We need 160 small blocks a year to tie the ends of sheet-metal equipment trays to the ring frames of an underwater hull. Each tray has four.

Datum is the tray's inner corner where floor and wall would meet, at the ring's flat face. The tray is 3 mm aluminium with a 4 mm inside bend, and stops 0.5 mm short of the ring. The ring has one 9 mm hole, 17 mm from the floor and 17 from the wall; its screw comes from the ring's far side. Battery cases start 15 mm from the ring's face. A round cover on their ends, 144 mm across, stands out by 12 mm; its middle lies 76.5 mm from the wall and 100 above the floor.

When the vehicle is hoisted, each block passes on up to 3.2 kN along the hull and 550 N downward. The tray must come off again with hand tools from outside. Sea water wets everything.

The load goes from two sheet faces into one ring, so the block fills the corner and has threads on three faces. I mill it from 6061-T6 bar, the same family of metal as the tray.

It is 14 mm thick, which leaves 1 mm to the battery cases. Both legs are 52 mm long, and a slanting edge joins them, which passes the round cover by 2 mm. A 4 mm chamfer on the corner clears the tray's bend.

An M8 thread goes right through, opposite the ring's hole. Each outer face has two M6 threads, 30 and 44 mm from the corner and 11 mm deep, so the tray's screws go in from outside. The holes from the two faces end before they meet.

Four M6 screws share the 3.2 kN: 800 N each, or 40 MPa in shear over 20 mm².

The block is symmetrical about its diagonal. Turned by 90 degrees it fits the opposite corner, so one drilling jig serves all.

The model, in CadQuery:

```python
"""Corner block. Ties a tray's wall and floor to a joint ring."""

import cadquery as cq

TRAY_BEND = 4
CORNER_T, CORNER_LEG, CORNER_TIP, CORNER_BOLT, CORNER_SCREWS = 14, 52, 20, 17, (30, 44)
PITCH = {3: 0.5, 4: 0.7, 5: 0.8, 6: 1, 8: 1.25, 10: 1.5}


def tapped(body, face, points, size, depth, pitch=None):
    """A blind thread down from each point of a face, with the tap drill's run-on."""
    pitch = pitch or PITCH[size]
    return (
        body.copyWorkplane(face)
        .pushPoints(points)
        .hole(size, depth)
        .pushPoints(points)
        .hole(round(size - pitch, 1), depth + 2.5 * pitch)
    )


block = (
    cq.Workplane("XY")
    .polyline([
        (TRAY_BEND, 0),
        (CORNER_LEG, 0),
        (CORNER_LEG, CORNER_TIP),
        (CORNER_TIP, CORNER_LEG),
        (0, CORNER_LEG),
        (0, TRAY_BEND),
    ])
    .close()
    .extrude(CORNER_T)
    .copyWorkplane(cq.Workplane("XY", origin=(0, 0, CORNER_T)))
    .pushPoints([(CORNER_BOLT, CORNER_BOLT)])
    .hole(8, CORNER_T)
)

# The screws enter from the two outer faces, halfway up the block
middle = (0, 0, CORNER_T / 2)
block = tapped(block, cq.Workplane("XZ", origin=middle), [(a, 0) for a in CORNER_SCREWS], 6, 11)
block = tapped(block, cq.Workplane("ZY", origin=middle), [(0, a) for a in CORNER_SCREWS], 6, 11)

result = block
```
